Two of these hold the rear pin of a robot's gas balancer to the turntable, one at each end of the pin. Please use the pin's axis and the cap's inner face as datums.

The turntable offers a machined edge 32 mm wide, 41 ahead of the pin's axis and 228 long, with two M16 threads at ±90 from the axis, 28 deep. The pin is 50 mm in diameter and reaches 18 past the inner face. Its end has two M6 threads at ±18. Needle bearings turn on it, so it must not turn itself.

The balancer pushes the pin away from the turntable, up to 23° downward. At the pressure where its burst disc opens, that is 69 kN, shared equally. The cap must come off a tight pin in service. The place is uncovered, in a dusty hall. Yearly need: 600.

The push pulls the cap off its seat, so the cap is a beam across two bolts 180 apart with 34.5 kN in the middle: 1.55 kN m.

It is cut from 32 mm S355 plate, as wide as its seat, 224 long and 93 deep at the pin, and narrows toward the bolts. The 50.02 bore is blind, 18 deep, so 14 mm stays whole behind it. That part alone would see about 77 MPa. Each M16 takes about 17 kN, and its head sits in a counterbore 11 mm from the seat.

Two M6 screws through the closed end lock the pin against turning, with their heads sunk 7 mm. An M6 thread between them takes a jacking screw, which presses on the pin's end and pushes the cap off. The balancer's gas must be let out before the M16 bolts are loosened: even with the ram out, 130 bar on its 56 mm pushes the pin with 32 kN, and would throw it off together with the cap.

Flame cutting gives the outline without tooling. Only the seat, bore and holes are machined; then the cap is tumbled, and painted with these masked, since a coat of paint would close the bore on the pin and let the bolts slacken.

The model, in CadQuery:

```python
"""Trunnion cap."""

import cadquery as cq

PLAY = 0.04  # of a spigot in its seat; half of it is added to the bore here
LEAD = 1  # chamfer at the mouth of a seat
METRIC = {6: (6.6, 11), 16: (17.5, 26)}  # clearance hole and counterbore diameters
NEAR_PLATE = (259, 291)
CAP_PROFILE = [(41, 112), (16, 112), (10, 72), (-52, 14)]  # half of it, about the trunnion
CAP_T, CAP_BOLTS, CAP_BORE_L, CAP_SCREWS = NEAR_PLATE[1] - NEAR_PLATE[0], 180, 18, 36
PIN_D = 50
CAP_SINK = 7
BOLT_SEAT = CAP_PROFILE[0][0] - 11  # x of the faces under the bolt heads
BOLT_SINK = 26


def both_sides(half):
    return [*half, *[(x, -y) for x, y in half[::-1]]]


# plate with rounded corners
cap = (
    cq.Workplane("XY")
    .polyline(both_sides(CAP_PROFILE))
    .close()
    .extrude(CAP_T)
    .edges("|Z")
    .filter(lambda e: 12 < e.Center().x < 20)
    .fillet(8)
    .edges("|Z")
    .filter(lambda e: e.Center().x < 12)
    .fillet(20)
)

# trunnion bore
cap = (
    cap.faces("<Z")
    .workplane(origin=(0, 0, 0))
    .hole(PIN_D + PLAY / 2, CAP_BORE_L)
    .faces("<Z")
    .edges(cq.selectors.RadiusNthSelector(-1))
    .chamfer(LEAD)
)

# locking screws
cap = (
    cap.copyWorkplane(cq.Workplane("XY", origin=(0, 0, CAP_T)))
    .pushPoints([(0, CAP_SCREWS / 2), (0, -CAP_SCREWS / 2)])
    .cboreHole(*METRIC[6], CAP_SINK)
)

# jacking thread
cap = cap.copyWorkplane(cq.Workplane("XY", origin=(0, 0, CAP_T))).hole(6)

# cap bolts
bolt_plane = cq.Plane(
    origin=(BOLT_SEAT - BOLT_SINK, 0, CAP_T / 2), xDir=(0, 1, 0), normal=(-1, 0, 0)
)
cap = (
    cap.copyWorkplane(cq.Workplane(bolt_plane))
    .pushPoints([(CAP_BOLTS / 2, 0), (-CAP_BOLTS / 2, 0)])
    .cboreHole(*METRIC[16], BOLT_SINK)
)

result = cap
```
